On our powered glove, the little finger and the thumb each need a cover over the base joint. Measure from that joint, x toward the fingertip, heights from the side seams. The finger is about 21 mm wide near the joint and 18 mm wide 17 mm away on either side. In front, the fingertip's cover begins at x 17, where it is 23 mm wide and 8 mm high outside. Behind, the hand's cloth is sewn on at x -17 and laps over the cover, 2 mm thick, as far as about x -10 on the thumb and x 2 on the little finger. A woven tape, 15 mm wide, is sewn under the crown with its top 6 mm up; it takes the pull. An air bellows moves above, its lowest point 10 mm up. Its steel bracket stands on the crown from x 10.5 forward, across the front seam, glued down and held by a sewn patch. The joint bends up to 80 degrees, thousands of times, on a damp hand. We make 20,000 gloves a year, so that makes 40,000 covers.

The tape takes the 80 degree joint's pull, so this panel only has to follow the finger, bend easily and give the bracket's foot a seat. I use 2 mm neoprene faced with knit, heat-set over a finger form so that it arches by itself and doesn't bunch at the joint.

It is 34 mm long, from seam to seam. At both ends it is 23 mm wide, which matches the fingertip's cover edge to edge. Over the joint it swells to 25 and then 26 mm, since the finger is thickest there; less 2 mm of cloth on each side, that leaves 22 mm inside.

The crown is 8 mm above the side seams all along. Its underside is then at 6 mm, right on the tape, and its top stays 2 mm below the bellows. On the little finger the hand's cloth fills those 2 mm up to about x 2, so there the bellows touches that cloth, not the panel. The section is squarer than an ellipse, which gives the 15 mm tape a fairly flat bed.

CAD program (CadQuery, mm):

```python
"""Narrow knuckle panel."""

import math
import cadquery as cq

CLOTH = 2  # neoprene faced with knit
SEAM_Z, BACK_Z = -1, 7  # a finger's side seam and its back
FULL = 3  # how square a cloth section is: 2 would be an ellipse
PANEL_END = 17
NARROW_ROWS = ((-PANEL_END, -11.5, 11.5), (-6, -12.5, 12.5), (6, -13, 13), (PANEL_END, -11.5, 11.5))  # little finger and thumb


def arch(x, y0, y1, rim, crown, full=FULL):
    """A row that rises from both edges on the rim to its crown."""
    points = []
    for k in range(13):
        c, s = math.cos(k * math.pi / 12), math.sin(k * math.pi / 12)
        r = (abs(c) ** full + abs(s) ** full) ** (-1 / full)
        points.append(((y0 + y1) / 2 - (y1 - y0) / 2 * r * c, rim + (crown - rim) * r * s))
    return x, tuple(points)


def curves(rows, inset):
    """Each row's curve, laid that far under the surface that the rows span."""
    count = 18
    lines = [cq.Edge.makeSpline([cq.Vector(x, y, z) for y, z in points]) for x, points in rows]
    grid = [[line.positionAt(k / count) for k in range(count + 1)] for line in lines]
    result = []
    for i, line in enumerate(lines):
        points = []
        for k, point in enumerate(grid[i]):
            along = grid[min(i + 1, len(rows) - 1)][k] - grid[max(i - 1, 0)][k]
            inward = line.tangentAt(k / count).cross(cq.Vector(1, 0, 0))
            depth = inset * math.hypot(1, along.dot(inward) / along.x)
            points.append(point + (inward if 0 < k < count else cq.Vector(0, 1 / inward.y, 0)) * depth)
        result.append(cq.Edge.makeSpline(points, parameters=list(range(count + 1))))
    return result


def cloth_sections(rows, outer, inner):
    return [
        cq.Wire.assembleEdges([
            a,
            cq.Edge.makeLine(a.endPoint(), b.endPoint()),
            b,
            cq.Edge.makeLine(b.startPoint(), a.startPoint()),
        ])
        for a, b in zip(curves(rows, outer), curves(rows, inner))
    ]


def finger_rows(rows):
    return [arch(x, y0, y1, SEAM_Z, BACK_Z) for x, y0, y1 in rows]


sections = cloth_sections(finger_rows(NARROW_ROWS), 0, CLOTH)

panel = cq.Solid.makeLoft(sections)

result = cq.Workplane(obj=panel)
```
